- Built-in reference mass of a 2,200 g balance: 250 to 300 g. The exact value is measured and stored, and then must not change.
- Datum: the seat's flat face, 27 mm across, on the post's axis; mm.
- Seat: a cone rises from it, 19 across narrowing to 15 over 3. The weight must rest on the flat face.
- A 12 mm post passes up the middle.
- Parked: underside at z 2, on two arms 3 thick with mid-planes at x ±18.7. Each has rounded tips, radius 2, at y ±16, reaching z 6.8. They must centre the weight.
- Spring above: presses at (0, ±16), z 12. Its dished side, where it lies lowest, has a radius of 35.8 at z 9.5 and 33.2 at z 12.2.
- Pillars stand at least 40 from the axis.
- 10 to 30 °C, indoor air; one per balance, 4,000 a year.

The mass must stay the same for years and feel no magnetic pull. Stainless 316 doesn't rust indoors and is barely magnetic, so it needs no coating that could wear.

Between z 2 and the spring at z 12 there is room for a height of 10 mm. A 70 mm disc then holds 38.5 cm³, less about 3.6 cm³ for bore, edges and pockets; 34.9 cm³ x 8.0 = 279 g.

The disc is turned. Its mouth is 20 mm across and narrows to 16 mm over 3 mm, parallel to the seat's cone with 0.5 mm of play, so the weight rests on the flat. The upper edge has a 2.5 mm chamfer: at z 12 the dish's side is at about 33.4 mm radius, and a square 35 mm corner would hit it.

Four 60° conical pockets, 9 mm across, are milled in the underside over the arms' tips. They slide the weight back to centre each time it is lifted.

The model, in CadQuery:

```python
"""Calibration weight. Here z 0 is its underside, which is at the brief's z 2 when parked."""

import cadquery as cq

SEAT_CONE_R = 9.5
SEAT_CONE_H = 3
SEAT_CONE_IN = 2
WEIGHT_D = 70
WEIGHT_H = 10
WEIGHT_EDGE = 2.5
POCKET_D, POCKET_ANGLE, POCKET_PILOT, POCKET_Y = 9, 60, (3, 7), 16  # four cones centre it on the arms' tips
ARM_X = 17.2
ARM_T = 3
POCKETS = [(s * (ARM_X + ARM_T / 2), t * POCKET_Y) for s in (-1, 1) for t in (-1, 1)]

WEIGHT_MOUTH = SEAT_CONE_R + 0.5  # the arms set the weight down clear of the seat's cone
WEIGHT_BORE = WEIGHT_MOUTH - SEAT_CONE_IN

r = WEIGHT_D / 2
weight = (
    cq.Workplane("XZ")
    .polyline([
        (WEIGHT_MOUTH, 0),
        (r - 0.5, 0),
        (r, 0.5),
        (r, WEIGHT_H - WEIGHT_EDGE),
        (r - WEIGHT_EDGE, WEIGHT_H),
        (WEIGHT_BORE, WEIGHT_H),
        (WEIGHT_BORE, SEAT_CONE_H),
    ])
    .close()
    .revolve(360, (0, 0), (0, 1))
    .faces("<Z")
    .workplane(origin=(0, 0, 0))
    .pushPoints(POCKETS)
    .cskHole(POCKET_PILOT[0], POCKET_D, POCKET_ANGLE, depth=POCKET_PILOT[1])
)

result = weight
```
